Job: stop a 10 N pull on a quadcopter's power lead before it reaches the solder joints. 200,000 a year.

The lead is two silicone-insulated wires of Ø1.5 mm, side by side. They run between two round pillars that hang from the shell. Take the point midway between the pillars' end faces as datum. The pillars are Ø3 mm, 6.4 mm apart, each with a Ø1.1 hole 3.7 mm deep in its end. Between them the shell has a saddle, 1.2 mm wide along the lead, that reaches from one pillar to the other and is set back 1.15 mm from the end faces.

The battery slides past 4.2 mm in front of the end faces, and a circuit board's edge lies 2.8 mm from the axis of one pillar. The insulation must not be cut.

A flat bar across the pillars grips the lead. It stops on their end faces, so the squeeze doesn't depend on how hard the screws are driven: the 1.5 mm wires are pressed into 1.15 mm, a little under a quarter.

That grip alone misses the 10 N by 2 N or more. Silicone squeezed this far pushes back with roughly 1 to 2 MPa on a patch of about 1 x 1.2 mm, which is 1.2 to 2.4 N on each wire. With a friction of 0.5 to 0.8 on two faces of two wires, it holds about 2 to 8 N. So the lead has a stop as well: a nylon cable tie 1.8 mm wide with rounded edges, drawn tight round both wires against the bar's edge on the side of the solder joints, with its head toward the shell. It can't pass through the 1.15 mm gap. Drawn to 10 N, its band presses on the wires with 2π x 10, about 63 N in all. With a friction of 0.5 it slips on them only at 31 N, or at about 16 N when the silicone has relaxed and half the tension is left. The band is 0.8 mm thick and reaches about 1 mm toward the battery, no further than the bar; it clears the board's edge by about 0.7 mm. As its head lies toward the shell, the tie goes on before the lead is laid in, at a gauge that leaves the wires 0.5 mm of slack between tie and solder joints. The tie is bought, and the model below is of the bar alone.

The bar is moulded ABS, 9.8 x 3.4 x 1 mm with round ends. Two 1.6 mm holes at 6.4 mm let 1.4 mm screws through to cut their thread in the pillars, and leave about 0.9 mm of plastic beside each hole. With screw heads of 1.15 mm it takes up 2.15 of the 4.2 mm before the battery. Its ends reach 1.7 mm from the pillars' axes, clear of the board.

The sides have 2° of draft. The narrower face goes against the lead, and its edges have a 0.2 mm chamfer so that they don't bite into the silicone.

The part in build123d (millimetres):

```python
"""Lead clamp. Bar that two screws draw against the power lead.
The origin is in the middle of the wider face, under the screw heads. The pillars' end faces, with the brief's datum
midway between them, are at z = 1, and the pillars lie beyond, toward +z. The lead runs along x, and its cable tie bears on the bar's edge at -x, the side of the solder joints."""

from build123d import *

DRAFT = 2
CLEAR_D = 1.6
BOSS_D = 3
CLAMP_PITCH = 6.4
CLAMP_T = 1

with BuildPart() as bar:
    with BuildSketch():
        SlotCenterToCenter(CLAMP_PITCH, BOSS_D + 0.4, rotation=90)
    extrude(amount=CLAMP_T, taper=DRAFT)
    chamfer(bar.faces().sort_by(Axis.Z)[-1].edges(), 0.2)
    with GridLocations(0, CLAMP_PITCH, 1, 2):
        Hole(CLEAR_D / 2)

result = bar.part
```
